This piece lets a motor on the vertical slider of a sampling robot climb inside its housing. It lies against the inside of a 3 mm aluminium wall, which has countersunk M3 holes at the middle and 160 mm above and below it; the motor's brass pinion has 30 teeth of module 1 at 20°, is 7 mm wide, has its axis 23 mm from the wall's inner face and travels 155 mm either way from the middle. The pinion pushes with 28 N at most, for service it rolls off the end, and 800 are needed a year.

The pinion's pitch radius is 15 mm, so the pitch line lies 23 - 15 = 8 mm above the wall and the tooth tips at 9. The bar is therefore 9 mm high, and 7 wide like the pinion.

Length is 350 mm: 155 of travel each way leaves 20 mm beyond the pinion's axis at each end. The ends are cut through a tooth gap, so that no end tooth is wider than the rest and the pinion can roll on and off.

Three M3 threads enter from below, 4.3 mm deep, with the core drill ending at 5.1. The tooth roots lie at 6.75, which leaves 1.6 mm of steel. Screws 6 mm long go 3 mm into them.

The load of 28 N is small for module 1, so free-cutting steel needs no hardening. The teeth are milled into bar with a rack cutter and zinc-plated against rust.

CAD program (CadQuery, mm):

```python
"""Z rack, drawn lying along x, its middle on x = 0, its back on z = 0 and its teeth up. In the robot x points up, and the back lies on the wall."""

from math import pi, radians, tan
import cadquery as cq

PITCH = {2.5: 0.45, 3: 0.5, 4: 0.7, 5: 0.8, 7: 0.75, 12: 1}
RACK_W, RACK_H, MODULE = 7, 9, 1
Z_RACK_L = 350
Z_RACK_HOLES = (-160, 0, 160)


def tap(points, m, length):
    seats = cq.Workplane("XY").pushPoints(points)
    thread = seats.circle(m / 2).extrude(length)
    drill = seats.circle((m - PITCH[m]) / 2).extrude(length + 1.6 * PITCH[m])
    return thread.union(drill)


def rack_gaps(length):
    """The gaps run on past both ends, so that a pinion can roll on and off."""
    count = round(length / 2 / (pi * MODULE))
    return [pi * MODULE * k for k in range(-count, count + 1)]


length = Z_RACK_L
holes = Z_RACK_HOLES

slope, half = tan(radians(20)), pi * MODULE / 4
top, root = half + MODULE * slope, half - 1.25 * MODULE * slope
depth = RACK_H - 2.25 * MODULE
teeth = [p for x in rack_gaps(length) for p in ((x - top, RACK_H), (x - root, depth), (x + root, depth), (x + top, RACK_H))]
bar = (
    cq.Workplane("XZ")
    .polyline([(teeth[0][0], 0), *teeth, (teeth[-1][0], 0)])
    .close()
    .extrude(RACK_W / 2, both=True)
    .intersect(cq.Workplane("XY").box(length, 2 * RACK_W, 3 * RACK_H))
    .cut(tap([(x, 0) for x in holes], 3, 4.3))
)

result = bar
```
